Design the upright of a small detector stand; one per machine, 100 a year. Foot and clamp will be bored to suit your diameter.

Measure along the upright from the foot's centre. The foot holds it from −10 to +8 mm with a set screw. A slit clamp, 16 mm long, carries the detector. Its usual place is centred at +102 mm, and users want to slide it up another 10 mm or down and turn it to any angle.

Design for a knock of 10 N across the top end. The upright leans 30° and gets wiped with alcohol, sometimes after an acid splash. Gloves must not catch on it.

Sliding and turning in a clamp call for a plain round rod. The bending load sets its diameter. From the foot's edge at +8 to the tip at +124 is 116 mm, so 10 N gives 1,160 N mm. A 5 mm rod has a section modulus of π × 5³/32 = 12.3 mm³ and sees 94 MPa, under half the 215 MPa yield of stainless 304. At 4 mm it would see 185 MPa, too close to a permanent bend.

The length is 134 mm: 10 mm below the foot's centre and 124 mm above. With the clamp moved up to +112 its upper edge is at +120, so 4 mm of rod still shows.

Stainless needs no coating that the clamp or set screw would scratch off. Both ends are turned with 0.6 mm chamfers, to enter the bores and spare gloves, and the rod is polished.

CAD program (CadQuery, mm):

```python
"""Stand rod. z runs up from its lower end, which sits 10 mm below the foot's centre."""

import cadquery as cq

ROD_D = 5
ROD_L = 134

result = (
    cq.Workplane("XY")
    .circle(ROD_D / 2)
    .extrude(ROD_L)
    .faces("<Z or >Z")
    .edges()
    .chamfer(0.6)
)
```
